The shoulder housing of an arm support tilts on a hub and locks at three angles. Design the sprung pin that locks it; 400 a year.

Datum: the inner end of the pin's chamber in the housing, z outward.
- The chamber is 7.6 mm in bore and runs from z 0 to 16. A 2.9 mm wall closes each end, with a 5.1 mm hole. The housing is in two halves, which part at z 8.
- The hub's face is at z −3. A groove 1.5 deep and 5.2 wide joins its three 5.1 mm holes, which end at z −8.
- The spring is 7 mm outside with 0.6 wire. It fills 14.5 mm of the chamber and pushes inward.
- Outside, a knob 6 mm high is held on the pin by an M3 × 10 countersunk screw.

Pulled out, the pin must leave its hole but stay in the groove, whose ends limit the tilt. It locks against 17 N m at 17.5 mm radius. Fine dust gets in.

The lock force is 17 N m / 0.0175 m = 0.97 kN. On a 5 mm pin that is only 49 MPa in shear, but the groove leaves the pin free between the housing's wall and the hole. From the middle of one to the middle of the other is 4.5 mm, so the pin bends with 4.4 N m, which is 360 MPa. The bar must therefore be 42CrMo4 quenched and tempered, which yields at about 900 MPa, and steel keeps its edges against the holes.

The rest is a matter of lengths along one axis. A 7.3 mm collar, 1.5 thick, rests on the chamber's inner end and carries the spring. The tip runs 7.5 mm beyond it, to 0.5 short of the hub's back, so about 3 mm lies in the hole below the groove.

The stem inside the spring is 5.6 mm thick, too big for the outer 5.1 mm hole. It steps down to 5 mm at z 12.5, so the pull ends after 3.5 mm. The tip is then 1 mm deep in the groove: clear of the hole, still captive.

The stem ends 0.2 outside the housing, so the knob clamps on the pin and not on the wall. It is tapped M3, 7 deep. All of it is turned from bar, one end in each chucking.

The part in FreeCAD (millimetres):

```python
"""Angle pin."""

import FreeCAD as App
import Part
from FreeCAD import Vector

LOCK_D = 5
LOCK_COLLAR = 1.5
LOCK_ROOM = 16
ANGLE_PULL = 3.5
LOCK_TAP = 7
HALF_T = 10.9


def lock_pin_profile(tip, pull, stem):
    """The collar's underside is z = 0; the step under the stem ends the pull, and the stem is tapped M3."""
    r, step = LOCK_D / 2, LOCK_ROOM - pull
    return [(0, -tip), (r - 0.5, -tip), (r, 0.5 - tip), (r, 0), (3.65, 0), (3.65, LOCK_COLLAR), (2.8, LOCK_COLLAR), (2.8, step), (r, step), (r, stem - 0.2), (r - 0.2, stem), (1.5, stem), (1.5, stem - LOCK_TAP), (0, stem - LOCK_TAP)]


ANGLE_PIN_PROFILE = lock_pin_profile(HALF_T - LOCK_ROOM / 2 + ANGLE_PULL + 1.1, ANGLE_PULL, LOCK_ROOM / 2 + HALF_T + 0.2)

points = [Vector(x, 0, z) for x, z in ANGLE_PIN_PROFILE]
profile = Part.Face(Part.makePolygon(points + points[:1]))

result = profile.revolve(Vector(0, 0, 0), Vector(0, 0, 1), 360)
Part.show(result)
```
